One shaft carries everything that turns in a stepper motor with a brake. Positions are in mm from its brake end.
- Brake hub: bore 7, at 0 to 6; two M3 set screws at 2.5, 90 degrees apart.
- Sensor rotor: bore 9, at 12.5 to 17.4.
- Ball bearings: bore 10, at 24.2 to 32.2 and 62.2 to 70.2.
- Two toothed steel cores: bore 12.5, at 34.95 to 46.15 and 48.25 to 59.45, pressed on from both ends.
- Between them a brittle ring magnet, bore 15 and 2 thick, magnetised along the axis. It must bear no pressing force.
- Customer's coupling: 10 h7 from the mounting face at 71.7 to the tip at 95.7, with a flat 20 long and 0.5 deep.
- Loads: 90 N sideways at the tip, 30 N along the axis, 1.2 N m; brake 1.1 N m.
- Damp air at the tip; 20,000 a year.

The magnet decides the material. Its flux must go out through the cores and not back through the shaft, so I choose stainless 303, which is hardly magnetic, cuts well and resists damp at the tip. It is turned from both ends and ground.

A collar in the middle, 14.8 mm across and 2.1 mm long, stops both cores, and the 2 mm magnet is glued between them. From there the diameters fall toward both ends, so each piece passes over the smaller seats to its own. Core and sensor seats are 0.02 mm over their bores. The 12.52 mm core seats also form the bearings' shoulders. Before the rear journal the shaft drops to 9.8 mm, so that bearing is pressed over little more than its own seat.

Bending is worst at the front bearing: 90 N x 29.5 mm on 10 mm gives 27 MPa, which is low for this steel. Two flats take the hub's set screws.

CAD program (build123d, mm):

```python
"""Shaft."""

from types import SimpleNamespace
from build123d import *

COVER_H, ADAPTER_H, HOUSING_H, FRONT_H = 35, 6, 20, 10.5
LEAD_IN = 0.3
FIT = 0.02  # comes off the hub's bore
SHEET = 0.35
MOTOR = SimpleNamespace(sheets=80, bore=36, gap=0.05, teeth=6, tooth_h=0.7, rotor_tooth_h=1.1, pole=7, shoe=19.5, back=25.5,
                        guard=19.7, film=0.1, apart=0.6, coil_in=20.55, coil_out=23.45, build=3.4, collar=5.3, board_t=1, board_in=19.5, board_out=25.3,
                        pad_r=22, pad_side=6.3, rotor_bore=12.5, press=0.02, align_circle=24, align_hole=3)
CORE_SHEETS = 32
MAGNET_BORE = 15
MAGNET_T = 2
GLUE_LINE = 0.05
BEARING_W = 8
BEARING_SINK = 1
RESOLVER = SimpleNamespace(sheets=14, bore=22.25, gap=0.125, teeth=5, tooth_h=0.6, rotor_tooth_h=0.7, pole=3, shoe=12, back=17.5,
                           guard=12, film=0, apart=0.2, coil_in=13.6, coil_out=15.9, build=1.7, collar=3, board_t=0.8, board_in=11.8, board_out=17.5,
                           pad_r=15, pad_side=1, rotor_bore=9, press=0.02, align_circle=15, align_hole=2)
RESOLVER_LEDGE = 15.8  # behind the stack
ADAPTER_BOSS_H = 2.5
PLATE_T = 1.9
DISC_T = 3.2
HUB_L = 6
HUB_BORE = 7
HUB_CLEAR = 0.4
SET_SCREW_ANGLES = (0, 90)
SHAFT_D = 9.99
SHAFT_OUT = 24
FLAT_L, FLAT_DEPTH = 20, 0.5
JOURNAL_D, RELIEVED_D = 10.004, 9.8  # 10 k5, in bearings of C3 clearance
COLLAR_D, COLLAR_L = MAGNET_BORE - 0.2, MAGNET_T + 2 * GLUE_LINE  # both cores are pressed up to it, and the magnet bears no force
HUB_FLAT_L, HUB_FLAT_R = 5.2, 2.7
STACK_H = MOTOR.sheets * SHEET
CORE_H = CORE_SHEETS * SHEET
Z_ADAPTER = COVER_H
Z_HOUSING = Z_ADAPTER + ADAPTER_H
Z_STACK = Z_HOUSING + HOUSING_H
Z_MIDDLE = Z_STACK + STACK_H / 2
Z_FRONT = Z_STACK + STACK_H
Z_FACE = Z_FRONT + FRONT_H
Z_TIP = Z_FACE + SHAFT_OUT
Z_REAR_BEARING = Z_STACK - BEARING_SINK - BEARING_W
Z_FRONT_BEARING = Z_FRONT + BEARING_SINK
Z_REAR_CORE = Z_MIDDLE - COLLAR_L / 2 - CORE_H
Z_FRONT_CORE = Z_MIDDLE + COLLAR_L / 2
Z_LEDGE = Z_STACK - RESOLVER_LEDGE
Z_PLATE = Z_ADAPTER - ADAPTER_BOSS_H - PLATE_T
Z_DISC = Z_PLATE - DISC_T
Z_HUB = Z_DISC + HUB_CLEAR


def half_section(points):
    """A profile to revolve about z: corners (r, z), or (r, z, radius) where rounded."""
    with BuildSketch() as profile:
        Polygon(*[p[:2] for p in points], align=None)
        for r, z, radius in (p for p in points if len(p) == 3):
            fillet(profile.vertices().sort_by_distance((r, z, 0))[0], radius)
    return Plane.XZ * profile.sketch


SHAFT_L = Z_TIP - Z_HUB
SHAFT_STEPS = [  # diameter, and where it ends, from the brake's end
    (HUB_BORE - FIT, HUB_L),
    (RESOLVER.rotor_bore + RESOLVER.press, Z_LEDGE - Z_HUB),
    (RELIEVED_D, Z_REAR_BEARING - 0.5 - Z_HUB),
    (JOURNAL_D, Z_REAR_BEARING + BEARING_W - Z_HUB),
    (MOTOR.rotor_bore + MOTOR.press, Z_REAR_CORE + CORE_H - Z_HUB),
    (COLLAR_D, Z_FRONT_CORE - Z_HUB),
    (MOTOR.rotor_bore + MOTOR.press, Z_FRONT_BEARING - Z_HUB),
    (JOURNAL_D, Z_FRONT_BEARING + BEARING_W + 0.5 - Z_HUB),
    (SHAFT_D, SHAFT_L),
]


def shaft_profile():
    """The shaft's outline (r, z), with a lead-in wherever something is pressed on."""
    (hub, z1), (sensor, z2), (relief, z3), (journal, z4), (core, z5), (collar, z6), (_, z7), (_, z8), (output, z9) = ((d / 2, z) for d, z in SHAFT_STEPS)
    return [(hub - LEAD_IN, 0), (hub, LEAD_IN), (hub, z1), (sensor - 0.2, z1), (sensor, z1 + 0.5), (sensor, z2), (relief, z2), (relief, z3 - 0.5),
            (journal, z3), (journal, z4), (core - 0.2, z4), (core, z4 + 0.5), (core, z5), (collar, z5), (collar, z6), (core, z6),
            (core, z7 - 0.5), (core - 0.2, z7), (journal, z7), (journal, z8), (output, z8 + 0.5), (output, z9 - 0.5), (output - 0.5, z9)]


with BuildPart() as shaft:
    revolve(half_section([(0, 0), *shaft_profile(), (0, SHAFT_L)]), Axis.Z)
    with Locations((FLAT_DEPTH - SHAFT_D / 2, 0, SHAFT_L - FLAT_L)):
        Box(2, SHAFT_D, FLAT_L, align=(Align.MAX, Align.CENTER, Align.MIN), mode=Mode.SUBTRACT)
    # flats for the hub's set screws
    with Locations(*[Rot(0, 0, a) for a in SET_SCREW_ANGLES]), Locations((HUB_FLAT_R, 0)):
        Box(2, HUB_BORE, HUB_FLAT_L, align=(Align.MIN, Align.CENTER, Align.MIN), mode=Mode.SUBTRACT)

result = shaft.part
```
